A thermal cycler's rear panel closes a 304.5 mm wide opening between the side covers, up to 184 mm above the bench, and continues the housing's bevel below. Seen from behind, as mm from centre line / bench, it meets M4 threads in steel at ±45/28.5 (9 deep) and ±143/167.5 (14.5 deep); a 30 × 22 switch that snaps behind a 3 mm edge at −114/72.5; a 36 × 28 inlet at −114/41.5, whose two M3 screws clamp the panel and take a 60 N plug pull into steel; keyed 16 mm fuse holders at −71.5/72.5 and −71.5/41.5; serial, network and USB ports at 70/69, 100/67 and 124.5/68.5; and a USB socket 19 deep at −28/66. Exhaust leaves within ±136, above 136, a lever needs a 254 wide gap above 180, and 63 × 26 labels sit at ±112/112.5; it needs V-0, resists ethanol, and 3,000 are made yearly.

So many openings in one face are what a mould does cheaply, so I injection mould the panel in V-0 PC-ABS. Every opening and pocket draws straight front to back, without slides. The wall is 3 mm, which the switch's snaps need. The panel is 303.5 mm wide, for a gap of 0.5 mm on each side.

The upper half has 54 slots, 7.5 mm wide at 10.2 mm pitch; the 39 that reach above 136 mm carry the exhaust. The outer columns stop at 134.5 mm above the bench, which leaves flat ground for the two labels.

The steel lies deeper than the panel's wall, so the four M4 screws sit in pockets 6.5 and 12 mm deep, whose 2.5 mm floors reach it. The deep USB socket gets a recess of 20.5 × 37 mm, 18 mm deep, so a stick stands out less.

The plug's pull squeezes the panel only under the two inlet screws' heads: 30 N on 15.5 mm² is 1.9 MPa. A shallow notch in the top edge clears the lever.

CAD program (CadQuery, mm):

```python
"""Rear panel."""

from math import radians, tan
import cadquery as cq


def both(*points):
    """The points and their mirror images across the product's middle."""
    return [(side * p[0], *p[1:]) for p in points for side in (1, -1)]


HALF, BOTTOM, SEAM, WALL, GAP = 165, 4, 184, 3, 0.5
CROWN, CORNER, BEVEL, SPLIT_X = 3.5, 40, 8, 123
PANEL = (152, 18, 4.5, 18)  # half width, lower edge, crown, corner radius
SLOT_HALF = 127
SILL = 180
VENT_PITCH, VENT_W, VENT_TOP = 10.2, 7.5, 172.5
VENT_ROWS = {"top": (154.5, VENT_TOP), "upper": (134.5, VENT_TOP), "short": (134.5, 152.5),
             "middle": (113.5, 152.5), "lower": (94, 131.5), "foot": (94, 111)}
PORT_VENTS = [(x, 38) for x in (66, 76.5, 100.5, 111)]
SWITCH, INLET, INLET_SCREWS = (-114, 72.5), (-114, 41.5), 21  # IEC 60320 C20
FUSES, FUSE_D = [(-71.5, 72.5), (-71.5, 41.5)], 16
SERIAL, NETWORK, USB = (70, 69), (100, 67), (124.5, 68.5)  # DE-9, RJ45, USB A
DONGLE, DONGLE_DEPTH = (-28, 56.5), 18  # USB A
HIGH_SCREWS, LOW_SCREWS = both((143, 12, 167.5)), both((45, 6.5, 28.5))
SEAT = 2.5  # floor under a sunk screw
DRAFT = 1.5


def peg(x, z, d, length):
    """A drafted peg, standing on the panel's outer face."""
    top = d / 2 - length * tan(radians(DRAFT))
    return cq.Workplane(obj=cq.Solid.makeCone(d / 2, top, length, cq.Vector(x, 0, z), cq.Vector(0, 1, 0)))


def pad(spot, w, h, r, depth, draft=0, y=0):
    """A rounded rectangle, extruded inwards from y."""
    plane = cq.Plane(origin=(spot[0], y, spot[1]), xDir=(1, 0, 0), normal=(0, 1, 0))
    outline = cq.Sketch().rect(w, h).vertices().fillet(r)
    return cq.Workplane(plane).placeSketch(outline).extrude(depth, taper=draft)


def bowl(half, low, crown, r):
    """The base's outline seen from the rear, up to the seam."""
    left, right = (-half, low + crown), (half, low + crown)
    return (
        cq.Sketch()
        .segment(left, (-half, SEAM))
        .segment((-half, SEAM), (half, SEAM))
        .segment((half, SEAM), right)
        .arc(right, (0, low), left)
        .assemble()
        .vertices("<Y")
        .fillet(r)
    )


def panel_outline(grow=0):
    half, low, crown, r = PANEL
    return bowl(half + grow, low - grow, crown, r + grow)


def hull(inset):
    """The bevelled end of the base's solid body, so far under its skin."""
    section = bowl(HALF - inset, BOTTOM + inset, CROWN, CORNER - inset)
    return (
        cq.Workplane("XZ")
        .placeSketch(
            panel_outline().moved(cq.Location(cq.Vector(0, 0, -inset))),
            section.moved(cq.Location(cq.Vector(0, 0, -(BEVEL + 0.4 * inset)))),
        )
        .loft(ruled=True)
    )


def vent_slots():
    for k in range(-13, 14):
        if abs(k) == 13:
            rows = ["short"]
        elif abs(k) > 7:
            rows = ["top", "short"] if k % 2 else ["upper"]
        else:
            rows = ["top", "middle", "foot"] if k % 2 else ["upper", "lower"]
        yield from ((k * VENT_PITCH, *VENT_ROWS[row]) for row in rows)


# bevelled lip under the panel
lip = hull(0).cut(hull(WALL)).intersect(
    cq.Workplane("XY", origin=(0, -1, 0)).box(2 * SPLIT_X - GAP, BEVEL + 1, 30, centered=(True, False, False))
)
panel = cq.Workplane("XZ").placeSketch(panel_outline(-GAP / 2)).extrude(-WALL)
panel = panel.union(lip).cut(pad((0, SILL + 10), 2 * SLOT_HALF, 20, 3, WALL))

# vents
vents = cq.Workplane("XZ")
for x, low, high in vent_slots():
    vents = vents.pushPoints([(x, (low + high) / 2)]).slot2D(high - low, VENT_W, 90)
vents = vents.pushPoints(PORT_VENTS).slot2D(16, VENT_W, 90).extrude(-WALL)
panel = panel.cut(vents)

# sockets
for spot, w, h in ((SWITCH, 30.2, 22.2), (INLET, 36.4, 28.4), (NETWORK, 17, 18), (USB, 17.5, 23), (SERIAL, 20, 11.5)):
    panel = panel.cut(pad(spot, w, h, 1.5, WALL))
panel = panel.cut(cq.Workplane("XZ").pushPoints([SERIAL]).slot2D(25 + 7, 7).extrude(-WALL))
panel = panel.cut(cq.Workplane("XZ").pushPoints(FUSES).circle(FUSE_D / 2 + 0.1).extrude(-WALL))
panel = panel.cut(
    cq.Workplane("XZ").pushPoints([(x, z + FUSE_D / 2) for x, z in FUSES]).rect(2.7, 3).extrude(-WALL)  # keyway
)
panel = panel.cut(
    cq.Workplane("XZ")
    .pushPoints([(INLET[0] + side * INLET_SCREWS, INLET[1]) for side in (1, -1)])
    .circle(1.7)
    .extrude(-WALL)
)

# sunk screws
for screws, d in ((HIGH_SCREWS, 11.5), (LOW_SCREWS, 10)):
    for x, depth, z in screws:
        panel = panel.union(peg(x, z, d + 2 * SEAT, depth + SEAT)).cut(peg(x, z, d, depth))
        panel = panel.cut(cq.Workplane("XZ", origin=(x, depth, z)).circle(4.5 / 2).extrude(-SEAT))

# sunk dongle
panel = (
    panel.union(pad(DONGLE, 20.5 + 2 * SEAT, 37 + 2 * SEAT, 3 + SEAT, DONGLE_DEPTH + SEAT, DRAFT))
    .cut(pad(DONGLE, 20.5, 37, 3, DONGLE_DEPTH, DRAFT))
    .cut(pad((DONGLE[0], DONGLE[1] + 5.5), 11, 22, 1, SEAT, y=DONGLE_DEPTH))
)

result = panel
```
